When our drone is folded, each arm tube lies in a clip on the frame rail. Design the right-hand clip: two per machine, 6,000 a year, one turned over to serve the other arm.

Datum: a point on the rail's flat outer face, at the middle of its 72 mm height. M4 threads sit at ±23 mm along the rail and ±27 mm across it. There the tube's axis is 79.4 mm outboard and 64.8 mm to one side, below the rail for the front arm and above it for the rear. The hinge is 212 mm along the rail. Going away from it, the tube leans 16° further to that side and 4.5° outboard.

The 50 mm tube swings in from outboard, into a glued rubber liner 2.5 mm thick. A sideways jolt presses it in with about 155 N per g. Outdoors, 0 to 40 °C.

The seat is skewed in two directions and stands well off the rail, so the shape suits a moulding. I use glass-filled nylon, PA6-GF30, for stiffness on a long reach. It is drawn straight away from the foot plate, so no slide is needed.

The foot is 58 x 66 x 4 mm and takes all four screws, spread wide against the tube's overhang. From it a 26 mm wide arm reaches out to a U-shaped seat that follows the tube's slant and opens outboard, where the tube comes from. Its bottom has a radius of 27.5 mm: the tube's 25 plus the liner.

A solid arm of this size would sink and warp. Pockets from the front and from the back core it out, and leave side walls and a middle rib of about 2 to 3.5 mm.

CAD program (build123d, mm):

```python
"""Arm clip right."""

import functools
import math
from build123d import *

RAIL_OUT = 185
CLEAR = {3: 3.4, 4: 4.5, 5: 5.5, 6: 6.6, 8: 9}  # ISO 273 medium
HINGE_Y = 232
HINGE_DROP = 4
HINGE_LEAN, ARM_ANGLE, ARM_FOLD = 16, 48.5, 127
FLANGE_BACK = RAIL_OUT - HINGE_Y
TUBE_D = 50
TUBE_OFFSET = 15
CLIP_REACH, CLIP_W, CLIP_PLATE_T, LINER_T = 212, 26, 4, 2.5
CLIP_SCREWS = [(x, z) for x in (-23, 23) for z in (-27, 27)]


def outline(corners, plane=Plane.XY):
    """A face through corners (u, v) or (u, v, radius)."""
    spots, edges, ends = [Vector(c[0], c[1]) for c in corners], [], []
    for k, (corner, p) in enumerate(zip(corners, spots)):
        a, b = (spots[k - 1] - p).normalized(), (spots[(k + 1) % len(spots)] - p).normalized()
        r, half = corner[2] if len(corner) > 2 else 0, math.radians(a.get_angle(b)) / 2
        ends.append((p + a * r / math.tan(half), p + (a + b).normalized() * (r / math.sin(half) - r), p + b * r / math.tan(half)) if r else (p, None, p))
    for k, (start, middle, end) in enumerate(ends):
        if (start - ends[k - 1][2]).length > 1e-6:
            edges.append(Edge.make_line(ends[k - 1][2], start))
        if middle is not None:
            edges.append(Edge.make_three_point_arc(start, middle, end))
    return plane.location * Face(Wire(edges))


def rect(u0, u1, v0, v1, r=0):
    return [(u0, v0, r), (u1, v0, r), (u1, v1, r), (u0, v1, r)]


def both(half):
    """A half outline and its mirror image about the u axis."""
    return [*half, *[(c[0], -c[1], *c[2:]) for c in reversed(half)]]


def inset(corners, by, r=0):
    """The outline moved inward, with corners of radius r."""
    spots = [Vector(c[0], c[1]) for c in corners]
    turn = math.copysign(1, sum(spots[k - 1].cross(p).Z for k, p in enumerate(spots)))
    normals = [Vector(0, 0, turn).cross(p - spots[k - 1]).normalized() for k, p in enumerate(spots)]
    moved = [p + (a + b) * (by / (1 + a.dot(b))) for p, a, b in zip(spots, normals, normals[1:] + normals[:1])]
    return [(p.X, p.Y, r) for p in moved]


def prism(corners, start, end, plane=Plane.XY, mode=Mode.ADD):
    extrude(outline(corners, plane.offset(start)), end - start, dir=plane.z_dir, mode=mode)


def frustum(low, start, high, end, plane=Plane.XY, mode=Mode.ADD):
    add(Solid.make_loft([outline(low, plane.offset(start)).outer_wire(), outline(high, plane.offset(end)).outer_wire()], ruled=True), mode=mode)


def rods(spots, d, start, end, plane=Plane.XY, mode=Mode.ADD):
    add([Solid.make_cylinder(d / 2, end - start, Plane(plane.from_local_coords((u, v, start)), plane.x_dir, plane.z_dir)) for u, v in spots], mode=mode)


def holes(spots, d, start, end, plane=Plane.XY):
    rods(spots, d, start, end, plane, Mode.SUBTRACT)


def cones(spots, d0, start, d1, end, plane=Plane.XY, mode=Mode.ADD):
    add([Solid.make_cone(d0 / 2, d1 / 2, end - start, Plane(plane.from_local_coords((u, v, start)), plane.x_dir, plane.z_dir)) for u, v in spots], mode=mode)


ORIGIN = [(0, 0)]
CLIP_SEAT = {side: Pos(-CLIP_REACH, FLANGE_BACK, -side * HINGE_DROP) for side in (-1, 1)}


def cradle(side):
    """Where the folded tube passes its clip: z along the tube, x outward."""
    folded = CLIP_SEAT[side].inverse() * Rot(0, side * HINGE_LEAN, 0) * Rot(0, 0, ARM_ANGLE + ARM_FOLD) * Pos(0, -TUBE_OFFSET, 0)
    tube = Plane(folded)
    return Plane(tube.origin - tube.x_dir * (tube.origin.X / tube.x_dir.X), -tube.y_dir, tube.x_dir * side)


CLIP_BORE = TUBE_D / 2 + LINER_T
CLIP_BACK = [(-95, 26.4), (-72, 25.6), (-52, 15, 20), (-26, -30.3, 38), (9, -31.6)]
CLIP_FRONT = [(9, 31), (-26, 33, 30), (-50, 48, 20), (-70, 86), (-95, 88)]
CLIP_PLATE = rect(-29, 29, -33, 33, 5)
OUTWARD = Plane((0, 0, 0), (1, 0, 0), (0, 1, 0))


@functools.cache
def make_arm_clip_left():
    tube, half = cradle(-1), CLIP_W / 2
    with BuildPart() as bays:
        for x0, x1 in ((-half + 3.6, -1.7), (1.7, half - 3.6)):
            prism([(x0, 3), (x1, 3), (x1 + 0.8, 92), (x0 - 0.8, 92)], -130, 60)
    with BuildPart() as front_pockets:
        prism([(-80, 35), (0, 32.5), (0, 55), (-80, 53.5)], -50, 50, tube)
        prism([(-80, 58), (-40, 56.8), (-40, 100), (-80, 100)], -50, 50, tube)
        add(bays.part, mode=Mode.INTERSECT)
    with BuildPart() as part:
        prism(CLIP_BACK + CLIP_FRONT, -50, 50, tube)
        prism([(-half, 0), (half, 0), (half - 0.9, 95), (-half + 0.9, 95)], -130, 60, mode=Mode.INTERSECT)
        prism(both([(30, CLIP_BORE + 0.6), (-CLIP_BORE, CLIP_BORE - 0.5, CLIP_BORE)]), -50, 50, tube, Mode.SUBTRACT)
        add(front_pockets.part, mode=Mode.SUBTRACT)
        frustum(CLIP_PLATE, 0, inset(CLIP_PLATE, 0.1, 5), CLIP_PLATE_T, OUTWARD)
        add(clip_back_pockets(), mode=Mode.SUBTRACT)
        cones(CLIP_SCREWS, CLEAR[4], 0, CLEAR[4] + 0.2, CLIP_PLATE_T, OUTWARD, Mode.SUBTRACT)
    return part.part


def clip_back_pockets():
    tube, half = cradle(-1), CLIP_W / 2
    with BuildPart() as bays:
        for x0, x1 in ((-half + 2.6, -1), (1, half - 2.6)):
            prism([(x0, -1), (x1, -1), (x1 - 0.9, 92), (x0 + 0.9, 92)], -130, 60)
    with BuildPart() as part:
        prism([(-85, 31.6), (-8, 29), (-8, -33), (-85, -34)], -50, 50, tube)
        holes(ORIGIN, 2 * CLIP_BORE + 7, -40, 40, tube)
        add(bays.part, mode=Mode.INTERSECT)
    return part.part


with BuildPart() as part:
    add(make_arm_clip_left().mirror(Plane.XY))

result = part.part
```
